We need the sharp end of a disposable 20 G x 1½ inch needle: the tube that pierces a vial stopper or skin and carries the liquid.

Measure from the front face of the plastic hub that holds it. The tube's rear end stands 5.9 mm behind that face, on a conical seat that narrows to a 0.7 mm hole. Epoxy surrounds the tube from there to 1.6 mm in front of the face. The point should be 1½ inches in front, with 35.5 to 39.5 mm accepted.

ISO 9626 fixes the outside at 0.86 to 0.92 mm and the bore at 0.56 mm or more. The joint is tested with a 54 N pull on the tube. Piercing takes about 3 N and must not punch out a core of rubber. Drugs and alcohol pass through it; it is used once. Quantity: 50 million a year.

Hard-drawn stainless steel 304 tube is a stock product that resists the drugs, so only cutting, grinding and blasting remain. At 0.9 mm outside with a 0.15 mm wall, the bore is 0.6 mm. The section is 0.35 mm², so 54 N gives 153 MPa, below the yield of even annealed 304.

The length is 5.9 + 38.1 = 44 mm. The rear end is cut square, to stand evenly on its seat.

The main bevel is ground at 11 degrees and starts 4.3 mm behind the tip, so it spreads the rubber gradually. Alone it would leave a curved front edge. Two facets at 18 degrees, ground with the tube rolled 45 degrees each way, meet in a point on the outer wall. All three faces are flat, so tubes can be ground in rows. The bore's edge at the heel is then blasted dull against coring, and silicone oil lowers the drag.

CAD program (FreeCAD, mm):

```python
"""Cannula, along Z with its point up. z = 0 is the hub's rear face; the front face, from which the brief measures, is at z = HUB_L."""

import FreeCAD as App
import Part
from FreeCAD import Vector
from math import cos, radians, sin

HUB_L = 17.4
TUBE_D, TUBE_START, EXPOSED = 0.9, 11.5, 38.1
TUBE_WALL = 0.15
BEVEL_ANGLE, BEVEL_L = 11, 4.3
FACET_ANGLE, FACET_ROLL = 18, 45  # the bore's edge at the heel is blasted dull against coring, and drawn sharp
TIP = HUB_L + EXPOSED
GRIND = 10  # radius and height of the cutters, well clear of the point


def point_faces():
    """The main bevel, which looks toward +Y, and the two facets: cutters that stand on them, out of the steel."""
    def slanted(angle, roll, through):
        a, r = radians(angle), radians(roll)
        normal = Vector(cos(a) * sin(r), cos(a) * cos(r), sin(a))
        return Part.makeCylinder(GRIND, GRIND, through, normal)

    heel, tip = Vector(0, TUBE_D / 2, TIP - BEVEL_L), Vector(0, -TUBE_D / 2, TIP)
    return [slanted(BEVEL_ANGLE, 0, heel), slanted(FACET_ANGLE, FACET_ROLL, tip), slanted(FACET_ANGLE, -FACET_ROLL, tip)]


# the tube starts 1 mm too long, and the point's faces cut it to length
length = TIP - TUBE_START + 1
start = Vector(0, 0, TUBE_START)
cannula = Part.makeCylinder(TUBE_D / 2, length, start)
cannula = cannula.cut(Part.makeCylinder(TUBE_D / 2 - TUBE_WALL, length, start))
for cutter in point_faces():
    cannula = cannula.cut(cutter)

result = cannula
Part.show(result)
```
